- Fixed plate of a small swivel caster under a robot car. It carries the fixed ball race.
- Datum: the mounting face at z = 0 and the swivel axis.
- Mounting: four M3 screws on 23 × 30 mm, with heads 6.4 mm across on the caster's side.
- Balls: 20 of 2.5 mm, loose, on a circle of 8.5 mm radius, centres at z = 4.0.
- A flat-bottomed cup of 5.9 mm radius stands on the centre at z = 3.4.
- A 4.5 mm rivet holds the cup. Its tail, 7 mm across and 1.2 mm high, must stay above z = 0.
- Load: up to 8.8 N, acting 13.2 mm off the swivel axis.
- Indoor air, no seal.
- 30,000 a year.

I press the base from 0.8 mm DC01 sheet, so that plate, race and rivet seat are one piece.

The centre is raised 2.6 mm. Under it the 1.2 mm rivet tail has 1.4 mm to spare above the mounting face. The race is a groove of 1.4 mm radius for balls of 1.25 mm, 0.65 mm deep. Because the load acts outside the ball circle, a few balls carry most of it, and their point contacts would dent soft sheet. The part is therefore carbonitrided, then plated.

The raised part slopes down at 45° and is flat again at about 14.7 mm radius. The screw heads reach in to 15.7 mm, so they sit flat. The outline is 31.5 × 37.5 mm, with corners of 4 mm radius that leave about 2 mm around the 3.4 mm holes. The short sides are waisted between the holes. The centre hole is 4.6 mm.

CAD program (FreeCAD, mm):

```python
"""Caster base."""

import math
import FreeCAD as App
import Part
from FreeCAD import Vector

CASTER_HOLES = (23, 30)
CASTER_BASE = (31.5, 38)
CASTER_WAIST = 2.3
BASE_CORNER = 4
BASE_HOLE_D = 3.4
STEEL, PRESS_R = 0.8, 1.8
BASE_RISE = 2.6
RACE_R = 8.5
RACE_ANGLE = 35
RACE_HALF = 2 * PRESS_R * math.sin(math.radians(RACE_ANGLE))
RIVET_D = 4.5
RIVET_PLAY = 0.1


def polar(radius, degrees):
    return Vector(radius * math.cos(math.radians(degrees)), radius * math.sin(math.radians(degrees)), 0)


def pressed_line(start, turns, end_r, lift):
    """One face of a pressed sheet in section, from the axis outward, lift above its middle. turns: (straight before, degrees, radius)."""
    line = []
    here, heading = Vector(0, start + lift, 0), 0
    for straight, degrees, radius in turns:
        if straight:
            end = here + polar(straight, heading)
            line.append(Part.makeLine(here, end))
            here = end
        way = math.copysign(1, degrees)
        arm = way * (radius - way * lift)
        centre = here + polar(arm, heading + 90)
        middle = centre + polar(arm, heading - 90 + degrees / 2)
        end = centre + polar(arm, heading - 90 + degrees)
        line.append(Part.Arc(here, middle, end).toShape())
        here = end
        heading += degrees
    line.append(Part.makeLine(here, Vector(end_r, here.y, 0)))
    return line


def pressed_solid(start, turns, end_r):
    """The round pressed sheet, out to end_r."""
    upper, lower = (pressed_line(start, turns, end_r, lift) for lift in (STEEL / 2, -STEEL / 2))
    axis_side = Part.makeLine(Vector(0, start - STEEL / 2, 0), Vector(0, start + STEEL / 2, 0))
    rim = Part.makeLine(upper[-1].Vertexes[-1].Point, lower[-1].Vertexes[-1].Point)
    section = Part.Face(Part.Wire(upper + [rim] + lower[::-1] + [axis_side]))
    section.rotate(Vector(0, 0, 0), Vector(1, 0, 0), 90)
    return section.revolve(Vector(0, 0, 0), Vector(0, 0, 1), 360)


BASE_SLOPE = (BASE_RISE - 2 * PRESS_R * (1 - math.sqrt(0.5))) * math.sqrt(2)
# the race's last bend runs on into the slope
BASE_FORM = (BASE_RISE + STEEL / 2, [
    (RACE_R - RACE_HALF, -RACE_ANGLE, PRESS_R),
    (0, 2 * RACE_ANGLE, PRESS_R),
    (0, -RACE_ANGLE - 45, PRESS_R),
    (BASE_SLOPE, 45, PRESS_R),
])


def base_plan():
    """The base's outline: round corners, and a waist in each short side."""
    (width, length), flare = CASTER_BASE, 0.9 * CASTER_WAIST
    depth = flare + CASTER_WAIST
    waist_r = ((width / 2) ** 2 + depth ** 2) / (2 * depth)
    waist_y = length / 2 - CASTER_WAIST + waist_r

    # centre of a corner's arc, tangent to the long side and the waist
    x = width / 2 - BASE_CORNER
    y = waist_y - math.sqrt((waist_r + BASE_CORNER) ** 2 - x ** 2)
    turn = math.degrees(math.atan2(waist_y - y, -x))
    middle = Vector(x, y, 0) + polar(BASE_CORNER, turn / 2)
    end = Vector(x, y, 0) + polar(BASE_CORNER, turn)

    edges = []
    for way in (1, -1):
        side_start = Vector(way * width / 2, -way * y, 0)
        side_end = Vector(way * width / 2, way * y, 0)
        waist_start = Vector(way * end.x, way * end.y, 0)
        waist_middle = Vector(0, way * (length / 2 - CASTER_WAIST), 0)
        waist_end = Vector(-way * end.x, way * end.y, 0)
        next_side = Vector(-way * width / 2, way * y, 0)
        edges += [
            Part.makeLine(side_start, side_end),
            Part.Arc(side_end, Vector(way * middle.x, way * middle.y, 0), waist_start).toShape(),
            Part.Arc(waist_start, waist_middle, waist_end).toShape(),
            Part.Arc(waist_end, Vector(-way * middle.x, way * middle.y, 0), next_side).toShape(),
        ]
    return Part.Face(Part.Wire(edges))


height = BASE_RISE + 2 * STEEL
plan = base_plan()
plan.translate(Vector(0, 0, -height))
base = plan.extrude(Vector(0, 0, 2 * height)).common(pressed_solid(*BASE_FORM, CASTER_BASE[1]))

holes = [Part.makeCylinder((RIVET_D + RIVET_PLAY) / 2, 2 * height, Vector(0, 0, -height))]
for x in (-CASTER_HOLES[0] / 2, CASTER_HOLES[0] / 2):
    for y in (-CASTER_HOLES[1] / 2, CASTER_HOLES[1] / 2):
        holes.append(Part.makeCylinder(BASE_HOLE_D / 2, 2 * height, Vector(x, y, -height)))

result = base.cut(holes)
Part.show(result)
```
